Between the flank of a walking toy and its leg, something must hold the leg at its distance while it slides. A fixed pin stands out of the side plate; its section is a cross of two bars, each 7.5 x 2.5 mm. From the toy's middle, the plate's outer face is at 19 mm and the leg's inner face runs at 21.65 mm. The leg is wooden and has a slot 11.1 mm wide round the pin, slides 14 mm along it and rocks about 7 degrees each way, about once a second, pushing inward with up to 1.5 N. A nut on the leg's inner face passes as close as 13.4 mm to the pin's axis. A screw's head on the plate's outer face, 2 mm high, comes as close as 8.1 mm to that axis. The toy is used dry, indoors, and 40,000 of these are needed yearly.

The leg needs a smooth face beside its slot that doesn't turn with it. A ring pressed on the pin gives that. It is cut by laser from 2.5 mm plywood, so its outer face is at 21.5 mm and leaves the leg 0.15 mm.

The ring must be wider than the 11.1 mm slot, or the leg would slip over it. At 14 mm across it overlaps the slot by 1.45 mm on each side. Its radius of 7 mm stays well inside the passing nut and clears the screw's head by 1.1 mm, so the ring can't grow much.

The hole is a cross with arms of 7.4 x 2.4 mm. It grips the pin with 0.1 mm of squeeze, and its shape keeps the ring from turning.

Wood slides on wood here at every step, so the ring is tumbled in paraffin wax to lower the friction.

The model, in CadQuery:

```python
"""Shoulder spacer. The pin's axis is z; z = 0 is the middle of the ring's thickness, 20.25 mm from the toy's middle."""

import cadquery as cq

T = 2.5
GRIP = 0.1  # the hole's arms are this much shorter and narrower than the pin's bars
CROSS = 7.5
SHOULDER_SPACER_D = 14


def cross_hole(depth):
    return (
        cq.Workplane("XY")
        .box(CROSS - GRIP, T - GRIP, depth)
        .union(cq.Workplane("XY").box(T - GRIP, CROSS - GRIP, depth))
    )


diameter = SHOULDER_SPACER_D
thickness = T

ring = (
    cq.Workplane("XY")
    .circle(diameter / 2)
    .extrude(thickness / 2, both=True)
    .cut(cross_hole(2 * thickness))
)

result = ring
```
